- Side plate of a track frame on a tracked wheelchair. Two of them, side by side, carry five wheel axles.
- Datum: y from the frame's middle, front negative; z above the ground.
- 20 mm axles at z 100, y −203, 0 and 203, and at z 136, y 385.
- A front axle at z 136, y −385 must slide 8 mm forward and 12 mm back to tension the track.
- Two 25 mm square cross tubes pass through at y ±101.5, z 101.5.
- Frame legs, 20 mm square, stand at y ±348 on z 160, over 40 mm deep blocks between the plates.
- The track's lugs pass below at up to z 40, and sweep round each end axle outside a 60 mm radius.
- Worst load: 4,230 N up at the middle axle, with the whole chair on one wheel, carried to the legs.
- Mud and water. 1,200 a year.

The plate is a beam between the two legs with holes for everything that crosses it, so I cut it from 6 mm S355 by laser, in one pass with no tooling.

Its middle is a band from z 72 to 126. At the centre axle hole, 4,230 × 696 / 4 = 736 N m gives about 270 MPa, under the 355 MPa of the steel. The underside stays 32 mm above the lugs. Both ends rise to z 160, where the legs stand, and keep within the circle that the lugs leave free.

Axle holes are 20.4 mm, so that a 20 mm axle still slides in after welding and coating. The front one is a slot with 20 mm of travel. The cross tubes pass through 25.4 mm square openings and are welded there, which holds them better than a butt joint on the plate's face.

The model, in build123d:

```python
"""Rail plate. Carries the five axles; the front one slides in a slot.
Drawn flat, as seen from the side: x here is the brief's y, y is its z, and the thickness runs along z."""

from build123d import *

BOTH = (-1, 1)
SEAT_TUBE = (25, 2)
HALF = SEAT_TUBE[0] / 2
PLATE = 6
TUBE_HOLE = 2 * HALF + 0.4  # laser-cut, for a 25 tube
ROAD_PITCH, ROAD_Z, IDLER_Y, IDLER_Z = 203, 100, 385, 136
AXLES = [(-IDLER_Y, IDLER_Z), (-ROAD_PITCH, ROAD_Z), (0, ROAD_Z), (ROAD_PITCH, ROAD_Z), (IDLER_Y, IDLER_Z)]
AXLE_HOLE = 20.4
SLACK = 12
STRETCH = 8
A_FOOT_Z = 160
CLEARANCE = 89
CROSS_Y = 101.5
CROSS_Z = CLEARANCE + HALF


def outline(corners, radii=0):
    """A polygon with one corner radius, or one for each corner."""
    radii = radii if isinstance(radii, (list, tuple)) else [radii] * len(corners)
    with BuildSketch() as shape:
        turning = sum(a[0] * b[1] - a[1] * b[0] for a, b in zip(corners, corners[1:] + corners[:1]))
        Polygon(*(corners if turning > 0 else corners[::-1]), align=None)
        for corner, radius in zip(corners, radii):
            if radius:
                fillet(shape.vertices().sort_by_distance((*corner, 0))[0], radius)
    return shape.sketch


def flat(sketch, thickness):
    with BuildPart() as part:
        extrude(sketch, thickness, dir=(0, 0, 1))
    return part.part


with BuildSketch() as plate:
    add(outline([(-422, 108), (-250, 72), (250, 72), (412, 108), (412, A_FOOT_Z), (325, A_FOOT_Z), (265, 126), (-265, 126), (-325, A_FOOT_Z), (-422, A_FOOT_Z)],
                [20, 100, 100, 20, 20, 10, 30, 30, 10, 20]))
    with Locations(*AXLES[1:]):
        Circle(AXLE_HOLE / 2, mode=Mode.SUBTRACT)
    with Locations((-IDLER_Y + (SLACK - STRETCH) / 2, IDLER_Z)):
        SlotCenterToCenter(SLACK + STRETCH, AXLE_HOLE, mode=Mode.SUBTRACT)
    with Locations(*[(s * CROSS_Y, CROSS_Z) for s in BOTH]):
        RectangleRounded(TUBE_HOLE, TUBE_HOLE, 3, mode=Mode.SUBTRACT)

result = flat(plate.sketch, PLATE)
```
